- Encloses a crane drive's three gear stages and their oil, and bears the outer ends of two layshafts.
- Datum: the wheel's axis and the cradle's face; x to the right seen from outside, y up, z outward, in mm.
- Cradle: M6 threads at (±66, 59) and (±40, -77).
- Gear cover: disc 143.4 across and 7.9 thick, centred at (0, -6), 0.1 clear of the cradle. Five M5 screws and two 5 mm dowels sit on radius 63.5. It carries the layshafts' inner ends.
- Layshaft bearings: 26 x 8 at (-18.4, -32.1), 30 x 9 at (19.6, -34.1), both from z = 66.5. The larger carries about 1.6 kN at the peak.
- Gears: up to 65.1 from the cover's centre; the case is slid over them.
- Rating plate: 118 x 22, flat on the case's end and centred at (0, -6), on two 2 mm drive studs 108 apart.
- Room: y from -103 to 90, z to 150.
- Oil: 0.47 litres, with M10 x 1 breather, level plug and drain plug.
- Workshop air, IP54; 1,500 a year.

Each layshaft has one end in the cover and one in this case, so the two must line up without adjustment. Everything that decides this faces the open side: flange, cover ledge, bearing seats and dowel holes are cut in one set-up. The dowel holes are 5.02 mm, so the case slides on by hand.

It is sand cast in iron, which keeps the bearings in place under 1.6 kN better than aluminium of the same 4.5 mm wall. One core forms the inside.

The cover lies in a recess 144 mm wide and 8 mm deep, so the case's own flange bears on the cradle. Inside it the mouth has a radius of 66.5 mm and passes the gears with 1.4 mm to spare. The cover's screw holes are blind, to keep the oil in.

The flange is 10 mm thick and reaches 88 mm down. Flutes 14 mm wide let the lower screws in beside the wall. Breather and level plug stand in two pockets in the end, and the drain is underneath.

The model, in CadQuery:

```python
"""Gear case."""

import math
import cadquery as cq

EDGE = 0.5  # the usual chamfer
M6_CLEAR = 6.6
WALL_EDGE = 1.5
COVE = 2.5
FLANGE_T = 10
B6000 = (10, 26, 8)
B6200 = (10, 30, 9)
CASE_HALF, CASE_LOW, CASE_SHOULDER, CASE_RIDGE, CASE_DROP = 75, 80, 57, 71, 6
CASE_CROWN, CASE_TOP_CORNER, CASE_LOW_CORNER, CASE_DRAFT, CASE_WALL = 160, 50, 22, 1.5, 4.5
CASE_L, CASE_BAND, CASE_SLOPES, CASE_BLENDS, CASE_EDGE = 99, 17, (28, 7), (20, 60), 12.5
CASE_FLANGE, CASE_TOP_SCREW, CASE_LOW_SCREW, FLUTE_R = (82, 400, 14), (66, 59), (40, -77), 7
POCKET_R, POCKET_CORNER, BREATHER_AT, LEVEL_PLUG_AT, POCKET_FLOOR = 9.5, 4, 82, 88.5, 27
DRAIN_AT, DRAIN_Y, DRAIN_PAD_T, DRAIN_SLOPE = 36, -81.5, 6, 40
PORT_D = 10
PORT_THREAD = 10
PORT_L = 22
PORT_SEAT_D = 16
PORT_SINK = 1.7
GEAR_PLATE_STUDS = 108
STUD = (2, 3)
COVER_R = 72
COVER_T = 8
MOUTH_R = 66.5
COVER_SCREW_R, COVER_SCREWS, COVER_DOWELS, DOWEL_D = 63.5, (30, 150, 200, 270, 340), (0, 180), 5  # angles
DOWEL_PLAY = 0.02
LEDGE, LEDGE_T, BOSS_L, BOSS_D, BOSS_HOLE_L = COVER_T, 6.5, 17.5, 12, 12  # the holes are blind, to keep the oil in
SEAT_RELIEF_D = 20
LAY_BOSS_WALL = 4
LAY_BEARING_AT = 66.5
STAGE_1, STAGE_2, STAGE_3 = (1, 12, 62, 0.3), (1.25, 13, 48, 0.4), (1.75, 13, 32, 0.4)


def tan(degrees):
    return math.tan(math.radians(degrees))


def polar(r, degrees):
    return r * math.cos(math.radians(degrees)), r * math.sin(math.radians(degrees))


def centres(stage):
    return stage[0] * (stage[1] + stage[2]) / 2


LAY_ANGLE = math.degrees(math.acos((centres(STAGE_1) ** 2 + centres(STAGE_3) ** 2 - centres(STAGE_2) ** 2) / (2 * centres(STAGE_1) * centres(STAGE_3)))) / 2
FIRST_LAY, SECOND_LAY = polar(centres(STAGE_1), -90 - LAY_ANGLE), polar(centres(STAGE_3), LAY_ANGLE - 90)
REAR_SEATS = ((FIRST_LAY, B6000), (SECOND_LAY, B6200))


def outline(*corners):
    """A sketch through corners (u, v) or (u, v, radius)."""
    points = [c[:2] for c in corners]
    sketch = cq.Sketch().polygon([*points, points[0]])
    for u, v, radius in (c for c in corners if len(c) == 3):
        sketch = sketch.vertices(cq.selectors.NearestToPointSelector((u, v, 0))).fillet(radius).reset()
    return sketch


def seams(whole, *parts):
    """The edges of a whole that lie on no edge of its parts."""
    old = cq.Compound.makeCompound([e for part in parts for e in part.edges().vals()])
    return whole.edges().filter(lambda e: cq.Vertex.makeVertex(*e.positionAt(0.4).toTuple()).distance(old) > 1e-3)


def flared_slot(plane, length, width, slope):
    """A slot as high as the case is long, which widens upwards."""
    grown = 2 * CASE_L * tan(slope)
    return cq.Workplane(plane).slot2D(length, width).workplane(offset=CASE_L).slot2D(length + grown, width + grown).loft()


def crowned(half, crown, corner):
    """A square with bowed sides and round corners."""
    c = (math.sqrt(2 * crown**2 - (crown - half) ** 2) - (crown - half)) / 2
    wire = (
        cq.Workplane()
        .moveTo(c, -c)
        .threePointArc((half, 0), (c, c))
        .threePointArc((0, half), (-c, c))
        .threePointArc((-half, 0), (-c, -c))
        .threePointArc((0, -half), (c, -c))
        .close()
        .val()
    )
    return cq.Sketch().face(wire).vertices().fillet(corner)


def case_screws():
    return [(side * x, y) for x, y in (CASE_TOP_SCREW, CASE_LOW_SCREW) for side in (-1, 1)]


def case_body(wall):
    """The gear case's outside, or with a wall the room in it: round above, square below, its end falling away from a level band."""
    half, low, end, far = CASE_HALF - wall, CASE_LOW - wall, CASE_L - wall, 90
    side = [(half, -low, CASE_LOW_CORNER - wall), (half, CASE_SHOULDER - 0.8 * wall, CASE_TOP_CORNER - wall)]
    above, below = [end - (far - CASE_BAND + wall * tan(slope / 2)) * tan(slope) for slope in CASE_SLOPES]
    profile = outline(*side, (0, CASE_RIDGE - wall, CASE_CROWN - wall), *[(-x, y, r) for x, y, r in side[::-1]])
    length = outline(
        (-far, 0),
        (far, 0),
        (far, above),
        (CASE_BAND - wall * tan(CASE_SLOPES[0] / 2), end, CASE_BLENDS[0] - wall),
        (-CASE_BAND, end, CASE_BLENDS[1]),
        (-far, below),
    )
    body = (
        cq.Workplane()
        .placeSketch(profile)
        .extrude(CASE_L + 5, taper=CASE_DRAFT)
        .intersect(cq.Workplane("YZ", origin=(-far, -CASE_DROP, 0)).placeSketch(length).extrude(2 * far))
    )
    body = (
        body.edges()
        .filter(lambda e: e.BoundingBox().zmin > 1 and not (abs(e.Center().x) < 1 and abs(e.Center().y) < 2 * CASE_BAND))
        .fillet(CASE_EDGE - wall)
    )
    # flutes for the lower screws
    width = 2 * (FLUTE_R + wall)
    flutes = cq.Workplane().newObject(
        [flared_slot(cq.Plane((x, y - 5, 0), (0, 1, 0), (0, 0, 1)), 10 + width, width, 1).val() for x, y in case_screws()[2:]]
    )
    return seams(body.cut(flutes), body, flutes).filter(lambda e: e.Center().z > 1).fillet(COVE + EDGE)


def port(way):
    """The floor of the upper (1) or lower (-1) pocket, for breather and level plug."""
    return cq.Plane((0, way * POCKET_FLOOR - CASE_DROP, BREATHER_AT if way > 0 else LEVEL_PLUG_AT), (-way, 0, 0), (0, way, 0))


def drain_port():
    """The drain plug's seat, under the case"""
    return cq.Plane((0, DRAIN_Y, DRAIN_AT), (1, 0, 0), (0, -1, 0))


def cast_face(seat, wall=0):
    """The drafted face in which a port's seat is sunk, or with a wall the face behind it."""
    return cq.Workplane(seat).transformed(rotate=(-CASE_DRAFT, 0, 0), offset=(0, 0, PORT_SINK - 2 * wall))


def pockets(wall):
    """Open to the case's end."""
    r, corner, far = POCKET_R + wall, POCKET_CORNER + wall, 25
    profile = outline((-r - 1, far), (-r, -r, corner), (r, -r, corner), (r + 1, far))
    upper, lower = [
        cast_face(port(way), wall)
        .placeSketch(profile)
        .extrude(CASE_HALF)
        .edges()
        .filter(lambda e: abs(e.Center().y + CASE_DROP) < POCKET_FLOOR + CASE_WALL)
        .fillet(1.2 + wall / 2)
        for way in (1, -1)
    ]
    return upper.union(lower)


def on_cover(*angles):
    """Places on the screws' circle about the cover's middle, which lies under the axis."""
    return [(x, y - CASE_DROP) for x, y in (polar(COVER_SCREW_R, angle) for angle in angles)]


def cover_bosses(z):
    """The bosses for the cover's screws and dowels, which run out to the wall"""
    places = [cq.Location((*polar(CASE_HALF, angle), 0), (0, 0, 1), angle) for angle in (*COVER_SCREWS, *COVER_DOWELS)]
    return cq.Workplane(origin=(0, -CASE_DROP, z)).pushPoints(places).slot2D(2 * (CASE_HALF - COVER_SCREW_R) + BOSS_D, BOSS_D)


def case_mouth(height):
    """The opening under the cover"""
    return cq.Workplane(origin=(0, -CASE_DROP, 0)).circle(MOUTH_R).extrude(height).cut(cover_bosses(0).extrude(height))


def drain_pad(grown):
    """The drain pad's outline, or with growth that of its foot."""
    r, top = POCKET_R, POCKET_R + grown
    lean = 1 / (r + DRAIN_AT)
    wide, narrow = [r + (r - v) * lean + grown * math.hypot(1, lean) for v in (-DRAIN_AT, top)]
    return outline((wide, -DRAIN_AT), (narrow, top, top - 1), (-narrow, top, top - 1), (-wide, -DRAIN_AT))


def case_outside():
    foot = drain_pad(DRAIN_PAD_T * tan(DRAIN_SLOPE)).moved(cq.Location((0, 0, -DRAIN_PAD_T)))
    case = (
        case_body(0)
        .union(cast_face(drain_port()).placeSketch(drain_pad(0), foot).loft())
        .cut(cq.Workplane().box(4 * CASE_HALF, 4 * CASE_HALF, FLANGE_T))
    )
    # the pad's rim and foot, without the lines across its slope
    case = (
        case.edges()
        .filter(lambda e: FLANGE_T < e.Center().z < 2 * DRAIN_AT and abs(e.Center().x) < 2 * POCKET_R and e.BoundingBox().ylen < COVE)
        .fillet(COVE)
    )
    flange = (
        cq.Workplane(origin=(0, -CASE_DROP, 0))
        .placeSketch(crowned(*CASE_FLANGE))
        .extrude(FLANGE_T, taper=CASE_DRAFT)
        .edges(">Z")
        .fillet(WALL_EDGE)
    )
    case = seams(case.union(flange), case, flange).fillet(WALL_EDGE)
    hollow = pockets(0)
    return seams(case.cut(hollow), case, hollow).fillet(WALL_EDGE)


def case_room():
    """The room for the gears, with a boss for the layshafts' rear bearings"""
    floor = LEDGE + LEDGE_T
    room = case_body(CASE_WALL).cut(cq.Workplane().box(4 * CASE_HALF, 4 * CASE_HALF, floor, centered=(True, True, False)))
    bosses = cover_bosses(floor).extrude(BOSS_L - LEDGE_T, taper=CASE_DRAFT)
    room = seams(room.cut(bosses), room, bosses).filter(lambda e: e.BoundingBox().zmax > floor + 1).fillet(COVE)
    room = room.edges("<Z").fillet(1.5)
    room = room.union(case_mouth(floor + COVE))
    hollow = pockets(CASE_WALL)
    room = seams(room.cut(hollow), room, hollow).fillet(2)

    first, second = cq.Vector(*FIRST_LAY, LAY_BEARING_AT), cq.Vector(*SECOND_LAY, LAY_BEARING_AT)
    span, width = second - first, B6200[1] + 2 * LAY_BOSS_WALL
    lay_boss = flared_slot(cq.Plane(first + span * 0.5, span, (0, 0, 1)), span.Length + width, width, CASE_DRAFT)
    room = seams(room.cut(lay_boss), room, lay_boss).fillet(COVE)

    # under the rating plate's studs
    cones = (
        cq.Workplane(origin=(0, -CASE_DROP, CASE_L - CASE_WALL - 2))
        .rarray(GEAR_PLATE_STUDS, 1, 2, 1)
        .eachpoint(lambda loc: cq.Solid.makeCone(3, 8, CASE_WALL + 2).moved(loc), True)
    )
    return room.cut(cones)


case = case_outside().cut(case_room())
case = case.cut(cq.Workplane(origin=(0, -CASE_DROP, 0)).circle(COVER_R).extrude(LEDGE))
for place, (_, outside, width) in REAR_SEATS:
    seat = cq.Workplane(origin=(*place, LAY_BEARING_AT - 1))
    case = case.cut(seat.circle(outside / 2).extrude(width + 1))
    case = case.cut(seat.circle(SEAT_RELIEF_D / 2).extrude(width + 2))
case = case.cut(cq.Workplane().pushPoints(on_cover(*COVER_SCREWS)).circle(2.5).extrude(LEDGE + BOSS_HOLE_L))  # M5
case = case.cut(cq.Workplane().pushPoints(on_cover(*COVER_DOWELS)).circle((DOWEL_D + DOWEL_PLAY) / 2).extrude(LEDGE + BOSS_HOLE_L))
case = case.cut(cq.Workplane().pushPoints(case_screws()).circle(M6_CLEAR / 2).extrude(FLANGE_T))
for plane in (port(1), port(-1), drain_port()):
    seat = cq.Workplane(plane)
    case = case.cut(seat.circle(PORT_SEAT_D / 2).extrude(3))
    case = case.cut(seat.circle(PORT_D / 2).extrude(-PORT_THREAD))  # M10 x 1
    case = case.cut(seat.circle(PORT_D / 2 - 0.5).extrude(-PORT_L))
case = case.cut(
    cq.Workplane(origin=(0, -CASE_DROP, CASE_L)).rarray(GEAR_PLATE_STUDS, 1, 2, 1).circle(STUD[0] / 2).extrude(-STUD[1])
)

result = case
```
